A glazed cab door needs a stiff carrier behind its 5 mm toughened pane, which weighs 12.4 kg. Measure forward from the upright hinge axis and up from the lower hinge. The hinges are 725 mm apart, each with M6 screws at 84 and 134 mm. The lock's 16 mm spindle is at 679 mm, 165 mm up, with M4 screws 20 mm above and below it. Two M6 glazing buttons also hold the pane, at 706 mm, 303 mm below the lower hinge, and at 645 mm, 751 mm up; each screws into a clinch nut that needs an 8.7 mm hole. An M6 screw at 352 mm, 165 mm up, holds the knob that meets the door holder. The doorway runs from 46 to 714 mm and from 487 mm below to 901 mm up; about 110 to 145 mm below the lower hinge, its rear edge steps forward to 164 mm. A 12 mm wide seal surrounds it. The driver must see out. 400 a year, used in rain.

The pane is flat, so the carrier can be one flat sheet with no bends or corner welds. It is S235, 3 mm thick, cut by laser, painted against rust and glued to the glass. It weighs about 7 kg, and the whole door, near 20 kg, pulls on each hinge with roughly 196 N × 0.38 m / 0.725 m = 103 N.

Three windows leave a view between bars. The edge bars are 40 mm or wider, so they cover the seal all round the doorway. Broad areas remain at both hinges, where the load enters. A 36 mm crossbar ties the sides at lock height and widens to 80 mm at the lock, which has a 19 mm hole for its spindle. Rounded window corners avoid notches where cracks could start. Being flat, the frame fits either door.

The part in CadQuery (millimetres):

```python
"""Door frame. y runs rearward and z up; the hinge axis is at y = 864 and the lower hinge at z = 1035."""

import cadquery as cq

CLEAR = {3: 3.4, 4: 4.5, 5: 5.5, 6: 6.6, 8: 9, 10: 11, 12: 13.5, 14: 16}  # clearance holes
CLINCH = {6: 8.7, 8: 10.5}
PLATE = 3
B_POST_Y = 864
DOOR_OUTLINE = [(118, 522), (725, 522), (725, 872), (842, 906), (842, 1962), (118, 1962)]
DOOR_HINGE_Z = (1035, 1760)
STRAP_HOLES = (-134, -84)
DOOR_LOCK = (185, 1200)
DOOR_KNOB_Y = 512
DOOR_BUTTONS = [(158, 732), (219, 1786)]
LOCK_SCREWS = [(0, -20), (0, 20)]


def oblong(x0, x1, y0, y1):
    return [(x0, y0), (x1, y0), (x1, y1), (x0, y1)]


def shape(points, r):
    """A plate with a closed outline; its corners have the radius r, or their own as a third number."""
    body = (
        cq.Workplane("YZ", origin=(-PLATE / 2, 0, 0))
        .polyline([p[:2] for p in points])
        .close()
        .extrude(PLATE)
    )
    for y, z, *own in points:
        corner = cq.selectors.NearestToPointSelector((0, y, z))
        body = body.edges(corner).fillet(own[0] if own else r)
    return body


STRAP_SCREWS = [(B_POST_Y + u, z) for z in DOOR_HINGE_Z for u in STRAP_HOLES]

part = (
    shape(DOOR_OUTLINE, 18)
    .cut(shape([(172, 565), (685, 565), (685, 1068), (800, 1068), (800, 1182), (225, 1182, 8), (225, 1160, 8), (172, 1160)], 20))
    .cut(shape([(160, 1240), (225, 1240, 8), (225, 1218, 8), (800, 1218), (800, 1690), (160, 1690)], 20))
    .cut(shape(oblong(235, 700, 1730, 1895), 35))
)

result = (
    part.copyWorkplane(cq.Workplane("YZ", origin=(PLATE / 2, 0, 0)))
    .pushPoints(DOOR_BUTTONS)
    .hole(CLINCH[6])
    .pushPoints(STRAP_SCREWS + [(DOOR_KNOB_Y, DOOR_LOCK[1])])
    .hole(CLEAR[6])
    .pushPoints([DOOR_LOCK])
    .hole(19)
    .pushPoints([(DOOR_LOCK[0], DOOR_LOCK[1] + v) for _, v in LOCK_SCREWS])
    .hole(CLEAR[4])
)
```
